- Job: hold 50 ml of water-based reagent, open to the air, for a hand pipette. It is used once.
- Pipette: up to 12 tips in a straight row, 9 mm apart, 99 mm between the end centres, each about 1 mm across. All reach the lowest liquid together; 1 ml must stand 2 mm deep.
- Filling: poured from a tube 29.3 mm across. The full level stays at least 2 mm below the edge.
- Bench: a flat plane, the datum for heights. Room above it is 170 x 80 mm and 30 mm high.
- Label: 30 x 5 mm, lying flat, seen from the front. Contents readable to 10 ml.
- Loads: 5 N pinch across the long sides; 2 N down from the tips; a hand leaning on the edge.
- Environment: 4 to 50 °C, irradiated once in a bag.
- Stored in stacks before packing.
- Quantity: 1,000,000 a year.

A million throwaway pieces with no fine fits suit thermoforming: one 0.8 mm HIPS sheet, about 0.5 mm thick after forming, with no seam to leak.

Slopes of 38° and 65° meet in a valley of 1.5 mm radius, so one millilitre spread along it stands about 2.5 mm deep. The valley is straight for about 106 mm, which clears the tip row by 3 mm at each end. The 120 x 43.5 mm mouth takes the tube's stream and keeps 50 ml 2.7 mm below the rim.

The rim folds down into a skirt and a 146 x 72 mm flange. This foot reaches beyond the rim all round, so a push straight down on the edge does not tip it. Flutes stiffen the skirt. Its 7° draft releases the tool and lets pieces nest every 4.1 mm.

Ten shallow lines on the front slope mark 5 ml steps, with ramps that still drain at 30°. The wider front rim carries a sunk label panel, flat over 36 x 6 mm. Pinch strength and the thinnest wall need testing on first shots.

The model, in CadQuery:

```python
"""Tray."""

import cadquery as cq
from math import cos, radians, sin, tan

WALL = 0.5  # even at its mean, with the sheet that the skirt pulls in from beyond the flange
LENGTH, WIDTH, HEIGHT, FLANGE_R = 146, 72, 25, 8
RIM_L, RIM_W, RIM_R = 129, 58, 4
DRAFT = 7
EDGE_R = 1  # round the rim and at the skirt's foot
DETAIL_R = 0.8  # round the ledges and the label panel
MOUTH_L, MOUTH_FRONT, MOUTH_BACK = 120, -17.5, 26
FRONT_SLOPE, BACK_SLOPE, END_DRAFT = 38, 65, 8
VALLEY_R, BLEND_R = 1.5, 4
LINE_LEVELS = (17.7, 14.8, 12.6, 10.7, 9.1, 7.6, 6.3, 5, 3.8, 2.7)
LINE_L = 76
LINE_DEPTH, LINE_FLOOR, LINE_DROP, LINE_RAMP = 0.15, 0.2, 25, 8
LINE_PLACES = [cq.Location((0, MOUTH_FRONT + level / tan(radians(FRONT_SLOPE)), HEIGHT - level), (1, 0, 0), -FRONT_SLOPE)
               for level in LINE_LEVELS]
END_FLUTE_Y, END_FLUTE_R, END_FLUTE_DEPTH, END_LEDGE_Z = 15, 5.5, 2.6, 10
SIDE_FLUTE_X, SIDE_FLUTE_R, SIDE_FLUTE_DEPTH, SIDE_LEDGE_Z = 47.5, 4.5, 1.2, 3.5
SIDE_FLUTE_CORNERS = ((-1, -1), (1, -1), (1, 1))  # front left, front right, rear right
FLUTE_EDGE_R = 1.5
PANEL_L, PANEL_W, PANEL_R, PANEL_DEPTH, PANEL_Y, PANEL_DRAFT = 38, 8, 2, 0.7, -23, 40


def slope(angle):
    return tan(radians(angle))


def rounded_rect(length, width, radius):
    return cq.Sketch().rect(length, width).vertices().fillet(radius)


def box_selector(x, y, z_min, z_max, y_mid=0):
    """Picks what has its centre within x and y_mid +/- y, between the two heights."""
    return cq.selectors.BoxSelector((-x, y_mid - y, z_min), (x, y_mid + y, z_max))


def vee(under):
    """Front edge, apex and back edge (y, z) of the trough's section, `under` below its slopes."""
    front = MOUTH_FRONT - under / sin(radians(FRONT_SLOPE))
    back = MOUTH_BACK + under / sin(radians(BACK_SLOPE))
    depth = (back - front) / (1 / slope(FRONT_SLOPE) + 1 / slope(BACK_SLOPE))
    return (front, HEIGHT), (front + depth / slope(FRONT_SLOPE), HEIGHT - depth), (back, HEIGHT)


def trough(under):
    """The room for the liquid (63 ml to the brim), grown by `under` on all sides."""
    mouth = MOUTH_L / 2 + under / cos(radians(END_DRAFT))
    low = mouth - 2 * HEIGHT * slope(END_DRAFT)  # at z = -HEIGHT
    high = mouth + HEIGHT * slope(END_DRAFT)  # at z = 2 * HEIGHT
    between_ends = (
        cq.Workplane("XZ", origin=(0, WIDTH / 2, 0))
        .polyline([(-low, -HEIGHT), (low, -HEIGHT), (high, 2 * HEIGHT), (-high, 2 * HEIGHT)])
        .close()
        .extrude(WIDTH)
    )
    return (
        cq.Workplane("YZ", origin=(-LENGTH / 2, 0, 0))
        .polyline(vee(under))
        .close()
        .extrude(LENGTH)
        .intersect(between_ends)
        .edges("not #Z")
        .fillet(BLEND_R + under)
        .edges()
        .filter(lambda e: e.Center().z < HEIGHT / 4)
        .fillet(VALLEY_R + under)
    )


def flute(radius, ledge_z, under):
    """An upright hollow with the skirt's draft, from its ledge to the rim."""
    floor = ledge_z - under
    return (
        cq.Workplane("XY", origin=(0, 0, floor))
        .circle(radius - (HEIGHT - floor) * slope(DRAFT) + under / cos(radians(DRAFT)))
        .extrude(HEIGHT, taper=-DRAFT)
        .faces("<Z")
        .edges()
        .fillet(DETAIL_R + under)
    )


def volume_line():
    """A shallow step along X, sunk below the XY plane; +Y is downhill."""
    drop, ramp = LINE_DEPTH / slope(LINE_DROP), LINE_DEPTH / slope(LINE_RAMP)
    return (
        cq.Workplane("XY", origin=(0, 0, -LINE_DEPTH))
        .rect(LINE_L - 2 * drop, LINE_FLOOR)
        .workplane(offset=LINE_DEPTH)
        .center(0, (ramp - drop) / 2)
        .rect(LINE_L, drop + LINE_FLOOR + ramp)
        .loft(ruled=True)
    )


def form(under=0):
    """The solid below the sheet's upper face (under = 0) or below its tool face (under = WALL)."""
    top, foot = HEIGHT - under, WALL - under
    end_flute = flute(END_FLUTE_R, END_LEDGE_Z, under)
    side_flute = flute(SIDE_FLUTE_R, SIDE_LEDGE_Z, under)

    # Skirt
    spread = (HEIGHT - foot) * slope(DRAFT) - under / cos(radians(DRAFT))
    body = (
        cq.Workplane("XY", origin=(0, 0, foot))
        .placeSketch(rounded_rect(RIM_L + 2 * spread, RIM_W + 2 * spread, RIM_R + spread))
        .extrude(top - foot, taper=DRAFT)
    )

    # Flutes in the end walls, then in the long walls
    walls = "%PLANE and (not |Z)"
    flute_x = RIM_L / 2 + END_FLUTE_R - END_FLUTE_DEPTH
    for angle in (0, 180):
        for y in (-END_FLUTE_Y, END_FLUTE_Y):
            body = body.cut(end_flute.translate((flute_x, y, 0)).rotate((0, 0, 0), (0, 0, 1), angle))
    body = (
        body.faces(walls)
        .edges(box_selector(LENGTH / 2, END_FLUTE_Y + END_FLUTE_R, foot + EDGE_R, top - EDGE_R))
        .fillet(FLUTE_EDGE_R - under)
    )
    flute_y = RIM_W / 2 + SIDE_FLUTE_R - SIDE_FLUTE_DEPTH
    for x, y in SIDE_FLUTE_CORNERS:
        body = body.cut(side_flute.translate((x * SIDE_FLUTE_X, y * flute_y, 0)))
    body = (
        body.faces(walls)
        .edges(box_selector(SIDE_FLUTE_X + SIDE_FLUTE_R, WIDTH / 2, foot + EDGE_R, top - EDGE_R))
        .fillet(FLUTE_EDGE_R - under)
    )

    # Trough and rounded rim
    body = body.cut(trough(under)).faces(">Z").edges().fillet(EDGE_R - under)

    # Label panel
    grow = under * slope(45 - PANEL_DRAFT / 2)
    panel = (
        cq.Workplane("XY", origin=(0, PANEL_Y, top))
        .placeSketch(rounded_rect(PANEL_L + 2 * grow, PANEL_W + 2 * grow, PANEL_R + grow))
        .extrude(-PANEL_DEPTH, taper=PANEL_DRAFT)
        .faces("<Z")
        .edges()
        .fillet(DETAIL_R + under)
    )
    body = (
        body.cut(panel)
        .faces(">Z")
        .edges(box_selector(PANEL_L / 2 + WALL, PANEL_W / 2 + WALL, 0, 2 * HEIGHT, PANEL_Y))
        .fillet(DETAIL_R - under)
    )

    # Flange
    flange = (
        cq.Workplane("XY", origin=(0, 0, foot - WALL))
        .placeSketch(rounded_rect(LENGTH, WIDTH, FLANGE_R))
        .extrude(WALL)
    )
    body = (
        body.union(flange)
        .edges(box_selector((LENGTH + RIM_L) / 4, (WIDTH + RIM_W) / 4, foot - WALL / 2, foot + WALL / 2))
        .fillet(EDGE_R + under)
    )

    # Volume lines
    line = volume_line().val()
    lines = [line.moved(place * cq.Location((0, 0, -under))) for place in LINE_PLACES]
    return body.cut(cq.Workplane(obj=cq.Compound.makeCompound(lines)))


result = form().cut(form(WALL))  # the open underside repeats the top
```
